Each pole of a docking mains supply reaches its electrophoresis cell through a fixed contact, which a spring clip in the supply grips; with two poles a cell, 4,000 contacts are needed a year. The contact stands square out of a polycarbonate wall 3.8 mm thick and, measured from the wall's docking face, passes a 3.2 mm round port in the first 2 mm, then two clip leaves that are 1.94 mm apart when free, at 6.05 mm, and must stay clear of the clip's back at 16 mm. Its hole in the wall is 3.97 mm across for the first 2.6 mm from the docking face, and 2.6 mm across from there on. A lead 1 mm thick is soldered to its rear end beforehand and threaded through the wall from the docking side; the contact carries 0.32 A at up to 170 V peak, slides in the clip at every docking, and may be splashed with buffer.

A round stepped part in these numbers is turned from bar, and C360 brass cuts freely and solders well. Nickel plating protects it from splashes and from wear by the clip.

The pin is 2.5 mm across. It clears the port by 0.35 mm all round and spreads each leaf by (2.5 - 1.94) / 2 = 0.28 mm. Current does not set this size: 0.32 A / 4.9 mm² is only 0.07 A/mm². A length of 12.5 mm carries it 6.45 mm past the leaves' grip and stops 3.5 mm short of the clip's back. The tip has a 1 mm radius, which guides it into the port and between the leaves.

A collar, turned 4 mm across and 2.6 mm long, is knurled up to 4.3 mm and pressed into the wall with ultrasound. In its 3.97 mm bore the knurl has 4.3 - 3.97 = 0.33 mm of interference, which holds the pin when the supply is pulled off. The 1.2 mm of wall left behind it forms a shoulder that takes the push of docking. A 0.3 mm chamfer starts the collar in its bore. Behind the wall, a 1.5 mm spill takes the solder.

The model, in FreeCAD:

```python
"""Contact pin. Its lead is soldered to the spill and threaded through the wall before the knurled collar is pressed in with ultrasound."""

import FreeCAD as App
import Part
from FreeCAD import Vector

PIN_D = 2.5
PIN_L = 12.5
PIN_TIP = 1
PIN_CHAMFER = 0.3
COLLAR_D = 4  # as turned; the knurl, not drawn, brings it to 4.3
COLLAR_T = 2.6
PILOT_END = 4
SPILL_D, SPILL_END = 1.5, 7.5  # the pin's solder spill

collar = Part.makeCylinder(COLLAR_D / 2, COLLAR_T, Vector(0, 0, -COLLAR_T))
collar = collar.makeChamfer(PIN_CHAMFER, [e for e in collar.Edges if abs(e.CenterOfMass.z + COLLAR_T) < 0.01])

pin = Part.makeCylinder(PIN_D / 2, PILOT_END + PIN_L, Vector(0, 0, -PILOT_END))
pin = pin.makeFillet(PIN_TIP, [e for e in pin.Edges if abs(e.CenterOfMass.z - PIN_L) < 0.01])

spill = Part.makeCylinder(SPILL_D / 2, SPILL_END, Vector(0, 0, -SPILL_END))

result = collar.multiFuse([pin, spill]).removeSplitter()
Part.show(result)
```
